Each corner of a desktop laser engraver's frame needs a plate that stands on the table and joins a side rail, 15 x 30 mm on edge with its centre 42 mm up and M5 threads 7.5 mm above and below that, to a 15 mm square cross rail centred 19.5 mm up, which takes M3 screws at the side rail's centre line and 21 mm inward. A drive belt, 6 x 1.33 mm, lies in the side rail's top groove with its back 12.6 mm above the rail's centre, climbs 1.9 mm over its last 20 mm, turns up the plate's outer face and is pinched there with up to 28 N of pull, by a clamp 14 mm wide that reaches 13 mm above the upper M5 screw. The gantry's side plate, 12 to 16 mm outside the rail's centre and with its lower corners cut off at 45 degrees from 24 mm up, ends its travel against the inner face. At the rear left corner the lever of its home switch, 17.4 to 21 mm outside the rail's centre and 46 mm up, trips on that face 0.7 mm earlier; owners may also fix the frame to a bench, and 12,000 plates a year must suit left and right corners.

A flat plate with plain holes can be turned over, so one outline serves all four corners. I cut it by laser from 4 mm black cast acrylic, which needs no tool and no finishing.

It reaches 22 mm outward from the rail's centre, 6 mm past the gantry plate that stops against it and 1 mm past the switch's lever, and 31 mm inward, which leaves 10 mm beyond the second M3 screw. The body is 57 mm high, level with the rail's top. An ear 14 mm wide rises another 5.5 mm to back the belt under its clamp, and a 7 x 3 mm slot below the ear lets the belt out. The inner upper corner slopes off. A 4 mm hole near the outer edge takes the bench fixing. It runs level, so it needs an angle bracket on the outer face, held by an M3 screw; nut and screw tip must stay within 8 mm of the inner face to clear the gantry plate's cut corner.

The gantry meets the acrylic without a buffer, so homing has to be slow, and the screws are tightened lightly.

The model, in build123d:

```python
"""Foot, drawn lying flat: x runs outward from the side rail's centre, y is the height over the table."""

from build123d import *

RAIL_H = 30
CORE_Z = 7.5  # screw cores above and below the rail's centre
DIE_R = 0.4
SIDE_Z = 42
CROSS_Z = 19.5
PLATE_T, PLATE_R = 4, 2  # thickness, and radius of the slope's two corners
M3_CLEAR = 3.4
M5_CLEAR = 5.3
FOOT_OUT, FOOT_IN, FOOT_H = 22, 31, 57
FOOT_SLOPE = (18, 22.5)  # the sloping inner corner
FOOT_SCREWS = (0, -21)  # into the cross rail
FOOT_HOLE, FOOT_HOLE_D = (13.5, 12.5), 4  # for fixing the frame to a bench
CLAMP_W = 14
CLAMP_ABOVE = 13
BELT_SLOT, BELT_SLOT_UP = (7, 3), 6  # width and height, and its centre above the upper M5 screw


def outline(corners):
    """A face from corners (x, y) or (x, y, radius)."""
    with BuildSketch() as sketch:
        Polygon(*[c[:2] for c in corners], align=None)
        for r in sorted({c[2] for c in corners if len(c) > 2}):
            spots = [Vector(c[:2]) for c in corners if c[2:] == (r,)]
            fillet([v for v in sketch.vertices() if any((Vector(v) - s).length < 1e-6 for s in spots)], r)
    face = sketch.face()
    return face if face.normal_at().Z > 0 else -face


def clamp_ear(x, rail_z):
    """Corners of the ear that a belt clamp presses on, from right to left."""
    base, top = rail_z + RAIL_H / 2, rail_z + CORE_Z + CLAMP_ABOVE
    return [(x + CLAMP_W / 2, base, 1), (x + CLAMP_W / 2, top, 1), (x - CLAMP_W / 2, top, 1), (x - CLAMP_W / 2, base, 1)]


def rail_end_holes(x, rail_z):
    with BuildSketch() as holes:
        with Locations((x, rail_z - CORE_Z), (x, rail_z + CORE_Z)):
            Circle(M5_CLEAR / 2)
        with Locations((x, rail_z + CORE_Z + BELT_SLOT_UP)):
            RectangleRounded(*BELT_SLOT, DIE_R)
    return holes.sketch


run, drop = FOOT_SLOPE
with BuildPart() as foot:
    with BuildSketch():
        add(outline([(-FOOT_IN, 0, 1), (FOOT_OUT, 0, 1), (FOOT_OUT, FOOT_H, 1), *clamp_ear(0, SIDE_Z),
                     (run - FOOT_IN, FOOT_H, PLATE_R), (-FOOT_IN, FOOT_H - drop, PLATE_R)]))
        add(rail_end_holes(0, SIDE_Z), mode=Mode.SUBTRACT)
        with Locations(*[(x, CROSS_Z) for x in FOOT_SCREWS]):
            Circle(M3_CLEAR / 2, mode=Mode.SUBTRACT)
        with Locations(FOOT_HOLE):
            Circle(FOOT_HOLE_D / 2, mode=Mode.SUBTRACT)
    extrude(amount=PLATE_T)

result = foot.part
```
